A small follower is wanted for the edge-levelling lever of a hand plane, 20,000 a year. It is fixed in a 4.1 mm hole in the steel lever, which is 1.9 mm thick, and stands up into the 11.2 mm slot of the cutter to push it sideways with about 120 N while the lever swings 18° each way. Taking heights from the lever's upper face, the cutter lies between 1.1 and 3.1 mm, and another plate covers the slot directly above it. Below the lever there is 1.8 mm of free depth. Lost motion here shows up as slack at the thumb, and the shops are damp.

A round head touches the slot's sides in the same way at every angle of the lever, so the follower is a disc. At 10.8 mm in diameter it has 0.4 mm of play in the slot: little slack, yet free to slide along it.

The disc is 2.6 mm high. That puts 1.5 mm of it inside the cutter's thickness and keeps it 0.5 mm below the covering plate. Its edges are rounded by 0.3 mm to enter the slot easily.

Head and stub are cold headed in one piece from soft C10C wire, which also lets the tail be peened over, and zinc plated. The 4 mm stub sees 120 / 12.6 = 9.5 MPa in shear. Under the lever the set tail is 6 mm wide and 1.2 mm high, so it passes 0.6 mm above the floor.

CAD program (FreeCAD, mm):

```python
"""Lateral disc."""

import FreeCAD as App
import Part
from FreeCAD import Vector

LEVER_T = 1.9
DISC_D = 10.8
DISC_H = 2.6
STUB_D = 4
PEEN_D = 6
PEEN_H = 1.2


def peened(z):
    """The disc's tail as set, below z."""
    tail = Part.makeCylinder(PEEN_D / 2, PEEN_H, Vector(0, 0, z - PEEN_H))
    rim = [e for e in tail.Edges if e.BoundBox.ZMax < z - PEEN_H / 2]
    return tail.makeFillet(0.4, rim)


def disc_head():
    disc = Part.makeCylinder(DISC_D / 2, DISC_H)
    rims = [e for e in disc.Edges if isinstance(e.Curve, Part.Circle)]
    return disc.makeFillet(0.3, rims)


stub = Part.makeCylinder(STUB_D / 2, LEVER_T, Vector(0, 0, -LEVER_T))

result = disc_head().fuse(stub).fuse(peened(-LEVER_T)).removeSplitter()
Part.show(result)
```
